End face of a robot that drives under cars. Datum: centre line and ground, seen in the plate's own plane.

- Closes the ends of two side rails of 8 mm S355 plate, at x ±217 to ±225, and holds them apart.
- Stands on a floor plate at z 18.
- A removable deck covers it: underside at z 117, folded sides with inner faces at x ±302. The deck must drop over it freely.
- Carries an emergency stop button for a 22.3 mm panel hole at x 0, z 70; assume a 200 N blow from a palm. The button's thread is 22 mm long, and takes a 3 mm legend ring in front of the plate and a 4 mm nut behind it.
- A scanner cable passes at x −285, z 36, through a grommet for a 20 mm hole.
- Rain, salt and spray from the wheels.
- One per robot, 20 a year.

A flat plate does everything asked here: it ties the rails, shuts the bay and carries the button. It is laser-cut from 8 mm S355, the rails' own plate, so it can be nested on the same sheet and welded with the same settings.

It is 602 mm wide, which leaves 1 mm on each side inside the deck's folds. It is 99 mm high and fills the space between floor and deck. The two upper corners are rounded to 5 mm, which clears the inside bend of the deck as it comes down.

Both holes are cut with the outline and need no second operation. Legend ring, plate and nut take 3 + 8 + 4 = 15 mm of the button's 22 mm thread. Common 22 mm buttons clamp 6 mm at most and don't fit here, so the long thread must be named in the order. The cable hole leaves 6 mm of plate to the side edge and 8 mm to the floor. A palm's blow at the middle falls between rails 434 mm apart, on a plate that is also welded along the floor. The plate is powder coated with the frame.

The part in FreeCAD (millimetres):

```python
"""Nose plate. End face of the robot; its outer face lies at y -850, measured from the steering axis of the drive wheels behind it"""

import FreeCAD as App
import Part
from FreeCAD import Vector

DECK = 120
COVER_T = 3
FLOOR_TOP = 18
RAIL_TOP = DECK - COVER_T
CABLE_HOLE = 20
DECK_X = 305
BUTTON_HOLE = 22.3  # IEC 60947-5-1 panel hole
SCANNER_PORT = 18
RAIL_T = 8
NOSE_END = 850
FAR_SCANNER_HOLE = -285
FAR_STOP = (0, 70)
Y = Vector(0, 1, 0)


def drill(shape, points, way, d, depth):
    """Holes from the points along way."""
    return shape.cut([Part.makeCylinder(d / 2, depth, Vector(*p), way) for p in points])


half = DECK_X - COVER_T - 1
part = Part.makeBox(2 * half, RAIL_T, RAIL_TOP - FLOOR_TOP, Vector(-half, -NOSE_END, FLOOR_TOP))
top_corners = [
    e for e in part.Edges
    if abs(e.CenterOfMass.z - RAIL_TOP) < 0.01 and abs(e.Length - RAIL_T) < 0.01
]
part = part.makeFillet(5, top_corners)
part = drill(part, [(FAR_STOP[0], -NOSE_END, FAR_STOP[1])], Y, BUTTON_HOLE, RAIL_T)
part = drill(part, [(FAR_SCANNER_HOLE, -NOSE_END, FLOOR_TOP + SCANNER_PORT)], Y, CABLE_HOLE, RAIL_T)

result = part
Part.show(result)
```
